A pair of pliers needs a comfortable, non-slip cover on each of its two identical steel handles, 40,000 covers a year, which stays put under a normal squeeze of about 120 N and an occasional 400 N, with oily hands. Measured back from the pivot, the bowed handle is bare from 42 mm, where a spring seat on its inner edge ends, to its tip at 122 mm; it is 8.6 mm thick and 6 to 7 mm wide, with sides drafted 7° from the middle plane and 1.8 mm rounded edges. When the tool is fully squeezed the two steel ends come within 10.3 mm of each other, and the covers must not touch there.

The handle is bowed and thickest along its middle plane, so a sleeve pushed on from the end would have to stretch round it and could creep off again. I mould soft PVC directly over the steel, where it follows the bow and clings without glue. Because the handles are identical, one mould serves both.

The wall is an even 2 mm, which brings the section to 12.6 mm deep and 10 to 11 mm wide, enough to spread the squeeze over the fingers. The outer edges are rounded to 3.8 mm. The same 2 mm closes the end over the steel, and about 6 mm stays free between the two grips when the tool is fully squeezed.

The mouth starts about 46 mm behind the pivot on the inner edge. That leaves over 3 mm of plain steel beside the spring seat for the mould to shut on. The mouth's rim is rounded to 1.2 mm.

CAD program (FreeCAD, mm):

```python
"""Grip. An even skin of soft PVC on the handle."""

import math

import FreeCAD as App
import Part
from FreeCAD import Vector

LENGTH = 175
PIVOT = 124  # from the ends of the grips
PLATE = 4.3  # half the thickness of an arm
DRAFT, EDGE_R = 7, 1.8
LIP = App.Placement(Vector(-44.5, 23.5, 0), App.Rotation(Vector(0, 0, 1), -15))  # the slanted mouth of the grip
LIP_R = 1.2
MOUTH = LIP.Rotation.multVec(Vector(1, 0, 0))
WALL = 2  # of the grip
END_X = WALL - PIVOT  # the steel runs to the end of the grip
END_Y, END_W = 40.5, 6  # middle and width of the handle at its end
OUTLINE = [  # x, y, corner radius: down the outer edge and up the inner one
    (-26, 20.5, 0), (-40, 25, 30), (-76, 44, 125),
    (END_X, END_Y + END_W / 2, 2.5), (END_X, END_Y - END_W / 2, 2.5),
    (-77.5, 36, 118), (-33, 14, 0),
]


def outline(grow, z):
    """The handle's outline at height z, larger by grow all round."""
    corners = []
    for i, (x, y, r) in enumerate(OUTLINE):
        before, after = OUTLINE[i - 1], OUTLINE[(i + 1) % len(OUTLINE)]
        d1 = Vector(x - before[0], y - before[1], 0).normalize()
        d2 = Vector(after[0] - x, after[1] - y, 0).normalize()
        n1, n2 = Vector(d1.y, -d1.x, 0), Vector(d2.y, -d2.x, 0)
        p = Vector(x, y, z) + (n1 + n2) * (grow / (1 + n1.dot(n2)))
        if r:
            r += grow if d1.cross(d2).z > 0 else -grow  # hollow corners get tighter
            half = d1.getAngle(d2) / 2
            t = r * math.tan(half)
            middle = p + (d2 - d1).normalize() * (r / math.cos(half) - r)
            corners.append((p - d1 * t, middle, p + d2 * t))
        else:
            corners.append((p, None, p))

    edges = []
    for (start, middle, end), following in zip(corners, corners[1:] + corners[:1]):
        if middle is not None:
            edges.append(Part.Arc(start, middle, end).toShape())
        edges.append(Part.LineSegment(end, following[0]).toShape())
    return Part.Wire(edges)


def bar(grow=0):
    """Half of a drafted bar with round edges, thicker by grow and left sharp at the mouth."""
    height = PLATE + grow
    inset = height * math.tan(math.radians(DRAFT))
    solid = Part.makeLoft([outline(grow, 0), outline(grow - inset, height)], True, True)
    top = [e for e in solid.Edges if e.BoundBox.ZMin > height - 0.01]
    top.sort(key=lambda e: e.CenterOfMass.dot(MOUTH))
    return solid.makeFillet(EDGE_R + grow, top[:-1])


# the handle's outline, larger by the wall all round and cut off at the lip
beyond = Part.makeBox(LENGTH, LENGTH, LENGTH, Vector(0, -LENGTH / 2, -LENGTH / 2))
beyond.Placement = LIP * App.Placement(Vector(0, 0, 0), App.Rotation(Vector(0, 1, 0), -DRAFT))
skin = bar(WALL).cut(beyond)

mouth = max(skin.Faces, key=lambda f: f.CenterOfMass.dot(MOUTH))
skin = skin.makeFillet(LIP_R, [e for e in mouth.Edges if e.BoundBox.ZMax > 0.01])

half = skin.cut(bar())
result = half.fuse(half.mirror(Vector(0, 0, 0), Vector(0, 0, 1)))
Part.show(result)
```
